A sealed control cabinet is cooled by a fan of 100 m³/h low in one side wall. The exhaust filter sits equally low in the opposite wall, but the hot air gathers over the servo drives at the top. The air must be drawn from there. 100 cabinets a year.

Datum: the inside face of the filter's wall, on the filter's upright centreline, at the cabinet floor; x inward, y toward the back, z up.
- The filter's opening is 124 mm square, its middle at z = 256. It reaches 8 mm into the cabinet.
- The drives end at z = 856, the roof is at z = 932.
- Hinge nuts on the wall begin at y = -80; the mounting chassis stands at y = 220.
- A main switch stands 35 mm off the wall.

Air has to be taken at the top and let out near the bottom, so the filter gets a shaft of its own. The cabinet's wall serves as one side of it. The flue is then only a channel of 2 mm DC01, laser-cut, bent twice and welded to the wall.

It stands on the floor and ends at z = 866, just above the drives. The open top leaves 66 mm to the roof for air to turn in.

Depth is scarce: 26 mm keeps 9 mm clear of the main switch. The section is made up in width, 272 mm outside, mostly toward the back where there is room. The free area is 24 x 268 mm, so 100 m³/h moves at 4.3 m/s. Behind the filter 16 mm remain for the air.

The model, in FreeCAD:

```python
"""Exhaust flue, drawn where it stands in the cabinet: the brief's datum lies at (-313, -100, 4), with the axes the same way round."""

import FreeCAD as App
import Part
from FreeCAD import Vector

CAB_W = 630
CAB_T = 2
CAB_PLATE = 4
FLUE_Y, FLUE_DEPTH, FLUE_TOP = (-170, 100), 26, 870  # the exhaust draws from over the drives


def rounded_block(x0, x1, y0, y1, r):
    """A block over the flue's height, with its two upright edges at x1 rounded."""
    block = Part.makeBox(x1 - x0, y1 - y0, FLUE_TOP - CAB_PLATE, Vector(x0, y0, CAB_PLATE))
    edges = [e for e in block.Edges if e.BoundBox.ZLength > 1 and abs(e.CenterOfMass.x - x1) < 0.01]
    return block.makeFillet(r, edges)


def make_exhaust_flue():
    wall = CAB_T - CAB_W / 2
    face = wall + FLUE_DEPTH - CAB_T / 2
    half = CAB_T / 2
    outside = rounded_block(wall, face + half, FLUE_Y[0] - half, FLUE_Y[1] + half, 2 * CAB_T)
    inside = rounded_block(wall, face - half, FLUE_Y[0] + half, FLUE_Y[1] - half, CAB_T)
    return outside.cut(inside)


result = make_exhaust_flue()
Part.show(result)
```
